A hinged stainless lid on a feed bin should stay open by itself. A disc magnet under the lid will hold on, through the sheet, to a steel bolt head that the open lid meets. The part wanted keeps that magnet in place.

- Distances run down the lid from the hinge's pin.
- Magnet: 20 mm across, 5 mm thick, centred at 111 mm and close against the lid's underside.
- The hinge's leaf lies on the underside and ends at 20 mm with a straight edge.
- The lid is 2 mm thick, with one 4.5 mm hole at 37 mm for an M4 screw from above.
- The open lid leans 11.5 degrees from the face of the bolt's head and meets it near its lower edge, so that about 1.8 mm of air remains at the head's middle.
- The magnet pulls with about 9 N.
- Nothing may fall into the feed, and the magnet must not get wet from below.

We need 50 a year.

One screw is all the lid offers, so the holder must not turn round it. I make it a bar that starts 0.3 mm from the hinge's leaf and butts on that straight edge.

It is sintered in PA12. The nylon doesn't rust or affect the magnet, and 50 a year doesn't pay for a mould.

The bar is 28 mm wide, 8 mm thick and ends at 125 mm in a round nose. The magnet drops into a pocket 20.4 mm across and 5.2 mm deep, open to the lid. Once screwed up, lid and pocket shut it in, with 2.8 mm of nylon underneath. Nothing is glued, and the holder adds at most 0.2 mm of play to the lid's 2 mm of sheet and the wedge of air at the bolt: about 4 mm in all at the head's middle.

At 37 mm a 4.5 mm hole takes the screw. A hexagonal recess, 7.4 mm across flats, keeps its nut from turning and leaves 2.5 mm to clamp.

The part in OpenSCAD (millimetres):

```openscad
/* Magnet holder.

Shuts the magnet in under the lid, and butts on the hinge's leaf. Through the lid the magnet holds on to the bolt's head with about 9 N,
1 N m against the open lid's 0.3. */

$fn = 96;

CLEAR = 4.5;  // M4
NUT = 7;  // M4, across flats

// the magnet and its holder lie under the lid
LID_SCREW_AT = 37;
MAGNET_AT = 111;
MAGNET_D = 20;
MAGNET_T = 5;
HOLDER_W = 28;
HOLDER_T = 8;

HINGE_LEAF = 20;

eps = 0.01;

// A hole from z = 0 down to depth, open at the top.
module hole(d, depth) {
    translate([0, 0, -depth]) cylinder(d = d, h = depth + eps);
}

// A flat face with its corners rounded, by r_start at start and by r_end at end.
module outline(start, end, half, r_start, r_end) {
    hull()
        for (side = [-1, 1]) {
            translate([start + r_start, side * (half - r_start)]) circle(r_start);
            translate([end - r_end, side * (half - r_end)]) circle(r_end);
        }
}

module magnet_holder() {
    start = HINGE_LEAF + 0.3;
    end = MAGNET_AT + HOLDER_W / 2;
    half = HOLDER_W / 2;

    difference() {
        translate([0, 0, -HOLDER_T])
            linear_extrude(HOLDER_T) outline(start, end, half, 2, half - 1);

        translate([MAGNET_AT, 0, 0]) hole(MAGNET_D + 0.4, MAGNET_T + 0.2);

        translate([LID_SCREW_AT, 0, 0]) {
            hole(CLEAR, HOLDER_T + eps);
            translate([0, 0, -HOLDER_T - eps])
                cylinder(r = (NUT / 2 + 0.2) / cos(30), h = HOLDER_T - 2.5 + eps, $fn = 6);
        }
    }
}

magnet_holder();
```
